- First pinion of a micro servo's gear train, fixed on the motor's shaft; 500,000 a year.
- Datum: top of the gear deck, on the motor's axis, z up, mm.
- Shaft: Ø0.8 with a Ø0.86 knurl, ending at z = 1.0. It comes up through a Ø4.1 hole in the deck; the motor's front boss ends at z = -0.8.
- Mating wheel: 48 teeth, module 0.2, pressure angle 22.5°, 5.6 away, face from z = 0.2 to 0.9. Its teeth are shifted 0.6 modules toward its axis, 0.2 of that to leave room for its nylon to swell; their tips are at radius 4.89. The ratio must be 6:1.
- Another wheel passes overhead at z = 2.2.
- 22,000 rpm; 0.9 mN m at stall, in both directions.
- Lightly greased, in room air that may be dry or humid.

A 6:1 ratio against 48 teeth means eight, with a pitch radius of only 0.8 mm. The tooth force is small, 0.9 / 0.8 = 1.1 N before friction, so what matters is filling the teeth and holding on to the shaft. PA6 flows well into teeth this fine.

The bore is 0.79 mm, so the knurl bites 0.035 mm a side. Under the tooth roots there is only 0.25 mm of plastic, which a press fit alone could split. So the lower 0.7 mm is a plain 2.6 mm collar, with 0.9 mm of wall, which shares the hoop stress with the thin part above. It sits inside the deck's hole and uses no gear height.

The collar also takes the mould's gate, away from the teeth. The teeth are 1.0 mm tall and overlap the wheel's face at both ends. A small cone at the foot of the bore starts it on the shaft.

The part in CadQuery (millimetres):

```python
"""Motor pinion. Pressed on the knurl of the motor's shaft; a plain collar under the teeth takes the gate and the hoop stress.
z = 0 is the collar's underside, 0.7 mm below the top of the gear deck."""

from math import atan, cos, hypot, pi, radians, sin, sqrt, tan
import cadquery as cq

LEAD_IN = 0.3
PIN_PRESS = 0.01
MESH_1 = (0.2, 8, 48, 1.3, 0.65)
PRESSURE_ANGLE, SHIFT, BACKLASH, TIP_CLEAR = 22.5, 0.4, 0.1, 0.15  # the last three in modules
BORE_LEAD = 0.15
PINION_H, PINION_COLLAR_D, PINION_COLLAR_H = 1.7, 2.6, 0.7
MOTOR_SHAFT_D = 0.8


def polar(r, angle):
    return (r * cos(angle), r * sin(angle))


def gear_outline(outline, module, teeth, tip, mate_teeth, mate_tip, shift, first_tooth, gap_taper=1.0):
    """Involute flanks as far down as the mate's tips reach, then a full round root; one tooth points to first_tooth (degrees)."""
    alpha, pitch_r, mate_r, step = radians(PRESSURE_ANGLE), module * teeth / 2, module * mate_teeth / 2, 2 * pi / teeth
    base_r, tip_r, root_r = pitch_r * cos(alpha), pitch_r + tip * module, pitch_r - (mate_tip + TIP_CLEAR) * module
    at_base = (pi / 2 + 2 * shift * tan(alpha) - BACKLASH / 2) / teeth + tan(alpha) - alpha
    reach = sqrt((mate_r + mate_tip * module) ** 2 - (mate_r * cos(alpha)) ** 2)
    first, last = max(0, (pitch_r + mate_r) * sin(alpha) - reach) / base_r, sqrt(tip_r**2 - base_r**2) / base_r
    rolls = [first + (last - first) * sqrt(k / 5) for k in range(6)]
    flank = [(base_r * hypot(1, roll), at_base - roll + atan(roll)) for roll in rolls]
    form_r, gap = flank[0][0], step / 2 - flank[0][1]
    pull_r = (4 * root_r - form_r * cos(gap)) / (3 * cos(gap_taper * gap))
    root = [(form_r, -gap), (pull_r, -gap_taper * gap), (pull_r, gap_taper * gap), (form_r, gap)]
    outline = outline.moveTo(*polar(form_r, radians(first_tooth) - flank[0][1]))
    for k in range(teeth):
        mid = radians(first_tooth) + k * step
        rise = [polar(r, mid - half) for r, half in flank]
        fall = [polar(r, mid + half) for r, half in reversed(flank)]
        outline = (
            outline.spline(rise[1:], includeCurrent=True)
            .threePointArc(polar(tip_r, mid), fall[0])
            .spline(fall[1:], includeCurrent=True)
            .bezier([polar(r, mid + step / 2 + aside) for r, aside in root[1:]], includeCurrent=True)
        )
    return outline.close()


def pinion_outline(mesh, toward, z):
    """A tooth points toward the wheel that it drives."""
    module, pinion, wheel, pinion_tip, wheel_tip = mesh
    plane = cq.Workplane("XY", origin=(0, 0, z))
    return gear_outline(plane, module, pinion, pinion_tip, wheel, wheel_tip, SHIFT, toward)


teeth = pinion_outline(MESH_1, 0, PINION_COLLAR_H).extrude(PINION_H - PINION_COLLAR_H)
lead = cq.Solid.makeCone(MOTOR_SHAFT_D / 2 + BORE_LEAD / 2, MOTOR_SHAFT_D / 2 - PIN_PRESS, LEAD_IN)

result = (
    cq.Workplane("XY")
    .circle(PINION_COLLAR_D / 2)
    .extrude(PINION_COLLAR_H)
    .union(teeth)
    .faces("<Z")
    .workplane(origin=(0, 0, 0))
    .hole(MOTOR_SHAFT_D - PIN_PRESS)
    .cut(cq.Workplane(obj=lead))
)
```
